- Closes a small hobby servo's gear room, holds the output's upper bearing and the pins' tops, carries the mounts.
- Datum: middle of the complete case's underside; y lengthwise, z up, mm.
- The housing below ends at z 21.6, 19.15 wide there. Its upstand, 17.24x36.24, reaches z 23, but only z 22.2 at the corners (beyond x ±4.7 and y ±14.2), with a 0.5 seal cord round its foot.
- 1.7 thread-forming screws come up at (±7.1, ±16.6) to z 27.85.
- Output at y −9.1: ball bearing 6x10x2.5 from z 31, up to 82 N sideways; Ø5.98 shaft leaves upward through a 6x0.8 O-ring.
- Ø1.2 pins end at z 32.5, at y 1.7 and 9.95; about 50 N.
- Gears: Ø17 at y −9.1 up to z 27.7; Ø13.3 at y 1.7 up to z 30.75, its top dished Ø8.6x1; one at y 9.95, equally high.
- Four rubber mounts slide in from the ends: necks Ø4.5x2.4 at (±5, ±23.6), z 25.3; up to 30 N each.
- Label 16.3x10.8x0.2 on top.
- Spray, oily exhaust. 100,000 yearly.

The bearing load and the mounts call for a stiff, oil-resistant shell, so this is a PA6-GF30 moulding with 1 mm walls and 1 degree of draft.

The ball bearing presses into a 9.96 mm seat. The shoulder above touches only its outer race, so the inner race turns free. Next comes a 7.25 mm seat for the O-ring, which squeezes the 0.8 mm cord by about 20 % on the shaft.

The pins slip into 1.21 mm seats in two bosses. The boss at y 1.7 reaches 1 mm lower than the other, to support its pin closer to the load. Below, the side walls are cut back to 8.7 mm radius round the large gear.

Each ear is 2.4 mm thick with a 1 mm rib up to the wall. Its seats are 4.5 mm wide and open to the end through a 3.8 mm mouth, which the rubber squeezes through and then cannot leave by itself. Screw pilots are 1.4 mm wide and 6.8 mm deep. A shallow recess takes the label.

The part in build123d (millimetres):

```python
"""Upper case."""

import math
from collections import namedtuple
from build123d import *

CASE_W = 19.5
CORNER_R = 1.25
WALL, DRAFT = 1.0, 0.5
SLOPE = math.tan(math.radians(DRAFT))
SEAM = 21.6
TOP = 33.3
UPPER_W, UPPER_L, UPPER_DRAFT = 19.3, 38.3, 1.0
SHOULDER, NOSE_Y, TAIL, CREASE_Y, CREASE_R = 29.9, -16.65, 30.3, 0.6, 8  # the top falls to the shoulder in front and to the tail behind
EDGE_R = 0.25
BOSS_TOP, BOSS_FOOT_R, BOSS_TOP_R = 34.8, 7.45, 5.5
RIM_R, RIM_GROOVE, CROWN = 5.15, 0.15, 35.0  # a fine groove parts the boss's rim from its low crown
TICK_R, TICK_L, TICK_W, TICK_H, TICK_STEP = 8.1, 0.8, 0.4, 0.2, 30
PLINTH_W, PLINTH_L, PLINTH_Y, PLINTH_TOP, PLINTH_R = 17.4, 12.1, 7.95, 33.45, 1.2
PLINTH_SPREAD = (0.45, 0.3, 1.8)  # at the sides, the front and the rear, down at the shoulder
BUMP_R, SCOOP_R, SCOOP_DEPTH, GUTTER_Y = 2.05, 2.8, 0.2, 1.1  # a shallow gutter runs along the plinth's front and round its bump
PLATE_W, PLATE_L, PLATE_Y, PLATE_R, PLATE_T = 16.3, 10.8, 8.1, 0.8, 0.2
CEILING = 32.2
DECK_UNDER = 18.0
LIP_PLAY = 0.1
STEP_H = 0.6
REGISTER_H = 1.4
REGISTER_R = 1.0
STEP_TOP, REGISTER_TOP, INNER_W, INNER_L = SEAM + STEP_H, SEAM + REGISTER_H, UPPER_W - 2 * WALL, UPPER_L - 2 * WALL
GROOVE_W = 0.6
GROOVE_H = 0.4
LEAD_IN, ROOT_R = 0.3, 0.3  # chamfers of seats and spigots, inside corners
SCREW_X, SCREW_Y, POST_R = 7.1, 16.6, 2.0
SCREW_D = 1.7
SCREW_PILOT_D = 1.4
SCREW_PILOT_L = 6.8
SCREW_PLACES = [(sx * SCREW_X, sy * SCREW_Y) for sy in (-1, 1) for sx in (-1, 1)]
MOUNT_X, MOUNT_Y = 5.0, 23.6
SEAT_D, SEAT_MOUTH = 4.5, 3.8  # inside the grommets
EAR_Z, EAR_T = 25.3, 2.4
EAR_W, EAR_END = 17.7, 25.3  # inside the grommets
TONGUE_W, TONGUE_END, TONGUE_BEVEL = 2.4, 25.7, 0.4
RIB_T, RIB_END, RIB_TOP = 1.0, 22.6, 29.6
GROMMET_R = 0.6
Stage = namedtuple("Stage", "module pinion wheel shift face angle addendum root_gap backlash relief", defaults=[0])  # shift, addendum, root gap and relief in modules
FIRST = Stage(0.3, 8, 47, 0.35, 0.9, 20, 1.0, 0.25, 0.06)
SECOND = Stage(0.3, 10, 45, 0.2, 1.5, 25, 0.95, 0.2, 0.05)
THIRD = Stage(0.5, 8, 25, 0.2, 2.8, 25, 0.95, 0.15, 0.04)
LAST = Stage(0.6, 9, 27, 0.25, 4.7, 25, 0.95, 0.15, 0.03, 0.05)  # the relief sets the teeth of both gears back, since the pressed-in bush and warmth spread the wheel
WHEEL_GAP, END_FLOAT = 0.25, 0.1  # between wheels, and at each thrust face
OUTPUT_Y = -9.1
CENTRE_Y = OUTPUT_Y + LAST.module * (LAST.pinion + LAST.wheel) / 2
MOTOR_Y = CENTRE_Y + FIRST.module * (FIRST.pinion + FIRST.wheel) / 2
CENTRE_SEAT_L = 2.0  # depth of the centre pin's seat in the housing below
FIRST_Z = DECK_UNDER + CENTRE_SEAT_L + END_FLOAT  # undersides of the four wheels
SECOND_Z = FIRST_Z + FIRST.face + WHEEL_GAP
FINAL_Z = SECOND_Z + SECOND.face + WHEEL_GAP
THIRD_Z = FINAL_Z + LAST.face + WHEEL_GAP
TRAIN_TOP = THIRD_Z + THIRD.face
PIN_BOSS_R = 1.6
PIN_SEAT_D = 1.21
CENTRE_PIN_L = 14.5
PIN_TOP = DECK_UNDER + CENTRE_PIN_L
DISH_DEPTH = 1.0
WHEEL_ROOM_R = 8.7
BEARING_D = 10.0
BEARING_W = 2.5
RACE_T = 0.6
BEARING_SEAT_D = 9.96
BEARING_Z = TRAIN_TOP + WHEEL_GAP
SHAFT_RING_SEAT_D = 7.25
SHAFT_RING_SEAT_H = 1.0
SHAFT_CLEAR_D = 6.25
OUTPUT_AXIS = Axis((0, OUTPUT_Y, 0), (0, 0, 1))
UP = (Align.CENTER, Align.CENTER, Align.MIN)
DOWN = (Align.CENTER, Align.CENTER, Align.MAX)


def side_faces(builder):
    return [face for face in builder.faces() if abs(face.normal_at().Z) < 0.5]


def room_outline(width, length):
    """The inside of a case part, between its four corner posts."""
    with BuildSketch() as outline:
        Rectangle(width, length)
        with GridLocations(2 * (SCREW_X + POST_R), 2 * (SCREW_Y + POST_R), 2, 2):
            RectangleRounded(4 * POST_R, 4 * POST_R, POST_R, mode=Mode.SUBTRACT)
        fillet([v for v in outline.vertices() if math.isclose(abs(v.X), width / 2) or math.isclose(abs(v.Y), length / 2)], ROOT_R)
    return outline.sketch


def groove_outline(width, length):
    """The gasket's groove round a room of this size."""
    with BuildSketch() as outline:
        RectangleRounded(width + 2 * GROOVE_W, length + 2 * GROOVE_W, REGISTER_R + GROOVE_W)
        RectangleRounded(width, length, REGISTER_R, mode=Mode.SUBTRACT)
    return outline.sketch


def roof_profile(inset):
    """The side view of the upper case, drawn in by inset at its sloping ends."""
    end = UPPER_L / 2 - (SHOULDER - SEAM) * math.tan(math.radians(UPPER_DRAFT))
    nose, tail = (TOP - SHOULDER) / (end + NOSE_Y), (TOP - TAIL) / (end - CREASE_Y)
    top = CEILING if inset else TOP
    nose_z, tail_z = (TOP - inset * math.hypot(1, rise) for rise in (nose, tail))
    reach = end + WALL
    with BuildSketch(Plane.YZ) as profile:
        Polygon(
            (-reach, SEAM), (reach, SEAM), (reach, tail_z - (reach - CREASE_Y) * tail), (CREASE_Y + (tail_z - top) / tail, top),
            (NOSE_Y + (top - nose_z) / nose, top), (-reach, nose_z - (reach + NOSE_Y) * nose), align=None)
        fillet(profile.vertices().group_by(Axis.Y)[-1].sort_by(Axis.X)[-1], CREASE_R)
    return profile.sketch


def upper_room():
    """The gear room of the upper case."""
    with BuildPart() as room:
        with BuildSketch(Plane.XY.offset(REGISTER_TOP)):
            add(room_outline(INNER_W, INNER_L))
        extrude(amount=TOP - REGISTER_TOP)
        draft(side_faces(room), Plane.XY.offset(REGISTER_TOP), UPPER_DRAFT)
        extrude(roof_profile(WALL), amount=CASE_W, both=True, mode=Mode.INTERSECT)
        with BuildSketch(Plane.XY.offset(SHOULDER - WALL)):
            with Locations((0, PLINTH_Y - WALL)):
                RectangleRounded(PLINTH_W - 2 * WALL, PLINTH_L, PLINTH_R)
        extrude(amount=CEILING - SHOULDER + WALL, taper=DRAFT)
        with BuildSketch(Plane.XY.offset(SEAM)):
            add(room_outline(INNER_W, INNER_L))
        extrude(amount=REGISTER_H)
        with BuildSketch(Plane.XY.offset(SEAM)):
            RectangleRounded(INNER_W, INNER_L, REGISTER_R)
        extrude(amount=STEP_H)
    return room.part


with BuildPart() as case:
    # Body, chamfered at the nose and sloped at the tail
    with BuildSketch(Plane.XY.offset(SEAM)):
        Rectangle(UPPER_W, UPPER_L)
    extrude(amount=TOP - SEAM + WALL, taper=UPPER_DRAFT)
    extrude(roof_profile(0), amount=CASE_W, both=True, mode=Mode.INTERSECT)
    fillet([e for e in case.edges() if abs(e.center().X) > 1 and e.center().Z > SEAM + 1], CORNER_R)

    # Nameplate plinth, with the bump that backs the centre pin
    with BuildSketch(Plane.XY.offset(TOP - SCOOP_DEPTH)) as gutter:
        with Locations((0, GUTTER_Y)):
            Rectangle(CASE_W, 2 * SCOOP_R, align=(Align.CENTER, Align.MIN))
        with Locations((0, CENTRE_Y)):
            Circle(SCOOP_R)
        fillet([v for v in gutter.vertices() if math.isclose(v.Y, GUTTER_Y) and abs(v.X) < SCOOP_R], 2 * EDGE_R)
    extrude(amount=WALL, mode=Mode.SUBTRACT)
    side, front, rear = PLINTH_SPREAD
    with BuildSketch(Plane.XY.offset(SHOULDER)):
        with Locations((0, PLINTH_Y + (rear - front) / 2)):
            RectangleRounded(PLINTH_W + 2 * side, PLINTH_L + front + rear, PLINTH_R + side)
    with BuildSketch(Plane.XY.offset(PLINTH_TOP)):
        with Locations((0, PLINTH_Y)):
            RectangleRounded(PLINTH_W, PLINTH_L, PLINTH_R)
    loft(ruled=True)
    with Locations((0, CENTRE_Y, PLINTH_TOP)):
        Cylinder(BUMP_R, WALL, align=DOWN)
    with BuildSketch(Plane.XY.offset(PLINTH_TOP)):
        with Locations((0, PLATE_Y)):
            RectangleRounded(PLATE_W + 2 * LIP_PLAY, PLATE_L + 2 * LIP_PLAY, PLATE_R)
    extrude(amount=-PLATE_T, mode=Mode.SUBTRACT)

    # Output boss with its rim, crown and travel ticks
    with Locations((0, OUTPUT_Y, TOP)):
        Cone(BOSS_FOOT_R, BOSS_TOP_R, BOSS_TOP - TOP, align=UP)
    fillet(case.edges().group_by(Axis.Z)[-1], 2 * EDGE_R)
    with Locations((0, OUTPUT_Y, BOSS_TOP - RIM_GROOVE)):
        Cylinder(RIM_R, RIM_GROOVE, align=UP, mode=Mode.SUBTRACT)
    with BuildSketch(Plane.XZ.offset(-OUTPUT_Y)):
        with BuildLine():
            Polyline((SHAFT_RING_SEAT_D / 2, CROWN), (0, CROWN), (0, BOSS_TOP - RIM_GROOVE), (RIM_R - RIM_GROOVE, BOSS_TOP - RIM_GROOVE))
            TangentArc((SHAFT_RING_SEAT_D / 2, CROWN), (RIM_R - RIM_GROOVE, BOSS_TOP - RIM_GROOVE), tangent=(1, 0))
        make_face()
    revolve(axis=OUTPUT_AXIS)
    with BuildSketch(Plane.XY.offset(TOP + TICK_H)):
        with Locations((0, OUTPUT_Y)):
            for side_angle in (0, 180):
                with PolarLocations(TICK_R, 5, side_angle - 2 * TICK_STEP, 5 * TICK_STEP):
                    SlotOverall(TICK_L, TICK_W)
            with Locations((0, TICK_W / 2 - BOSS_FOOT_R)):
                Circle(0.75 * TICK_W)
    extrude(amount=-2 * TICK_H)

    # Mounting ears with open grommet seats, and their ribs
    with BuildSketch(Plane.XY.offset(EAR_Z)):
        RectangleRounded(EAR_W, 2 * EAR_END, GROMMET_R)
        RectangleRounded(TONGUE_W, 2 * TONGUE_END, LEAD_IN)
        with GridLocations(2 * MOUNT_X, 2 * MOUNT_Y, 2, 2):
            Circle(SEAT_D / 2, mode=Mode.SUBTRACT)
        with GridLocations(2 * MOUNT_X, 2 * MOUNT_Y + SEAT_D, 2, 2):
            Rectangle(SEAT_MOUTH, SEAT_D, mode=Mode.SUBTRACT)
    extrude(amount=EAR_T / 2, both=True)
    with BuildSketch(Plane.YZ):
        with Locations((0, EAR_Z + EAR_T / 2)), GridLocations(2 * TONGUE_END, 0, 2, 1):
            RegularPolygon(TONGUE_BEVEL, 4)
    extrude(amount=TONGUE_W, both=True, mode=Mode.SUBTRACT)
    with BuildSketch(Plane.YZ):
        root, ear_top = UPPER_L / 2 - WALL / 3, EAR_Z + EAR_T / 2
        Polygon((-RIB_END, ear_top), (RIB_END, ear_top), (root, RIB_TOP), (-root, RIB_TOP), align=None)
    extrude(amount=RIB_T / 2, both=True)

    # Gear room, bearing housing and pin seats
    add(upper_room(), mode=Mode.SUBTRACT)
    with Locations((0, OUTPUT_Y, BEARING_Z)):
        Cylinder(BEARING_D / 2 + WALL, CEILING - BEARING_Z, align=UP)
    with Locations((0, OUTPUT_Y, SEAM)):
        height = THIRD_Z - SEAM
        Cone(WHEEL_ROOM_R + height * SLOPE, WHEEL_ROOM_R, height, align=UP, mode=Mode.SUBTRACT)
    for y, mouth in ((CENTRE_Y, TRAIN_TOP - DISH_DEPTH + END_FLOAT), (MOTOR_Y, TRAIN_TOP + END_FLOAT)):
        with Locations((0, y, mouth)):
            Cylinder(PIN_BOSS_R, CEILING - mouth, align=UP)
            Cylinder(PIN_SEAT_D / 2, PIN_TOP + END_FLOAT - mouth, align=UP, mode=Mode.SUBTRACT)
            Cone(PIN_SEAT_D / 2 + LEAD_IN, PIN_SEAT_D / 2, LEAD_IN, align=UP, mode=Mode.SUBTRACT)
    seat, shoulder = BEARING_SEAT_D / 2, BEARING_Z + BEARING_W
    with BuildSketch(Plane.XZ.offset(-OUTPUT_Y)):
        Polygon(
            (0, BEARING_Z), (seat + LEAD_IN, BEARING_Z), (seat, BEARING_Z + LEAD_IN), (seat, shoulder), (BEARING_D / 2 - RACE_T, shoulder),
            (BEARING_D / 2 - RACE_T, shoulder + END_FLOAT), (SHAFT_RING_SEAT_D / 2, shoulder + END_FLOAT),
            (SHAFT_RING_SEAT_D / 2, shoulder + SHAFT_RING_SEAT_H), (SHAFT_CLEAR_D / 2, shoulder + SHAFT_RING_SEAT_H),
            (SHAFT_CLEAR_D / 2, CROWN), (0, CROWN), align=None)
    revolve(axis=OUTPUT_AXIS, mode=Mode.SUBTRACT)

    # Gasket rebate and screw pilots
    with BuildSketch(Plane.XY.offset(SEAM)):
        add(groove_outline(INNER_W, INNER_L))
    extrude(amount=GROOVE_H, mode=Mode.SUBTRACT)
    with Locations(*[(x, y, STEP_TOP) for x, y in SCREW_PLACES]):
        Cylinder(SCREW_PILOT_D / 2, SCREW_PILOT_L, align=UP, mode=Mode.SUBTRACT)
        Cone(SCREW_D / 2, SCREW_PILOT_D / 2, LEAD_IN, align=UP, mode=Mode.SUBTRACT)

result = case.part
```
